- A mount for the flight controller that the customer buys for a spray drone. Makes differ, and few share a screw pattern.
- Controllers are up to 80 × 40 mm and 35 mm tall, and weigh up to 150 g. They must be held firmly, since they sense the aircraft's motion.
- Four bosses in the nose offer M3 threads on a rectangle of 84 × 52 mm, all level.
- Ribs below end about 9 mm under the bosses' tops.
- Another circuit board begins 56 mm behind the rectangle's centre.
- Dry space under a cover, with vibration from the rotors.
- 3,000 a year.

With no common screw pattern, I hold the controller by straps. The part is then a flat plate with slots, laser-cut from 2 mm 5052 sheet, with no tool to pay for. The edges are tumbled, so they don't cut the straps, and the plate is anodised.

It is 96 × 64 mm, which leaves 6 mm from each screw's centre to the edge and keeps it 24 mm clear of the board behind. Four 3.4 mm holes match the bosses.

The slots are 24 × 4 mm, in two pairs. Across the plate their inner edges are 40 mm apart, the widest controller's width, so a strap comes up right beside it and pulls it down. Along the plate the pairs are 40 mm apart, so two straps up to about 20 mm wide hold a long controller near both ends.

The part in build123d (millimetres):

```python
"""Controller plate."""

from build123d import *

CLEAR = {3: 3.4, 4: 4.5, 5: 5.5}  # clearance holes for metric screws
SHEET_T = 2
PLATE_SIZE = (96, 64)
PLATE_HOLES = (84, 52)
PLATE_SLOT, PLATE_SLOT_PITCH = (24, 4), (40, 44)  # for the controller's straps

with BuildPart() as plate:
    with BuildSketch():
        RectangleRounded(*PLATE_SIZE, 6)
        with GridLocations(*PLATE_HOLES, 2, 2):
            Circle(CLEAR[3] / 2, mode=Mode.SUBTRACT)
        with GridLocations(*PLATE_SLOT_PITCH, 2, 2):
            RectangleRounded(*PLATE_SLOT, 1.5, mode=Mode.SUBTRACT)
    extrude(amount=SHEET_T)

result = plate.part
```
